- Base of a two-person bench seat. Foam, sewn into its cover, is fitted over it and glued on.
- Datum: the axis of a crosswise rail under the seat's front edge; the board's underside lies 17 mm above it.
- Two hooks grip that rail, 316 mm either side of the middle, and reach 78 mm rearward under the board. Each is held by two 4.8 mm tapping screws from below, 44 and 68 mm behind the axis, which enter the board by 16 mm.
- Four rubber feet, 40 mm across, are glued underneath: 250 mm out and 397 mm back, and 380 mm out and 389 mm back.
- The finished seat is 970 mm wide, from 20 mm ahead of the axis to 443 mm behind it, and must feel soft at its edges.
- 1,800 N in all, or one 900 N rider in the middle. Damp.
- 2,000 a year.

Something flat, light, able to hold wood-type screws and take glue: plywood, cut to outline, drilled and varnished against damp.

The thickness is 18 mm, so the screws' 16 mm bite stays inside. One rider in the middle between the hooks bends the board by 450 N x 316 mm = 142 Nm. Across its 425 mm depth that is about 6 MPa, low for plywood.

The outline is 900 x 425 mm with 40 mm corner radii. It stops 35 mm short of the seat's sides, 15 mm short of its front and 23 mm short of its back, so a rider's legs meet foam and not wood. At the rear it still reaches 3 mm past the feet.

Four 3.5 mm pilot holes place the hooks and keep the screws from splitting the plies.

The part in FreeCAD (millimetres):

```python
"""Seat board. y runs rearward, with the rail's axis at y = 925; z = 0 is the board's underside, 17 mm above that axis."""

import FreeCAD as App
import Part
from FreeCAD import Vector

SEAT_BAR_Y = (935, 1345)
GRAB_Y = (925, SEAT_BAR_Y[1])
BOARD_W = 900
BOARD_Y = (920, 1345)
BOARD_T = 18
HINGE_X = 316.3
HINGE_SCREWS = (44, 68)
SIDES = (1, -1)  # driver's side, passenger's side


def hinge_screws():
    return [(side * HINGE_X, GRAB_Y[0] + y) for side in SIDES for y in HINGE_SCREWS]


board = Part.makeBox(BOARD_W, BOARD_Y[1] - BOARD_Y[0], BOARD_T, Vector(-BOARD_W / 2, BOARD_Y[0], 0))
corners = [e for e in board.Edges if abs(e.Vertexes[0].Z - e.Vertexes[1].Z) > 1]
board = board.makeFillet(40, corners)

holes = [Part.makeCylinder(3.5 / 2, BOARD_T + 2, Vector(x, y, -1)) for x, y in hinge_screws()]
result = board.cut(holes)
Part.show(result)
```
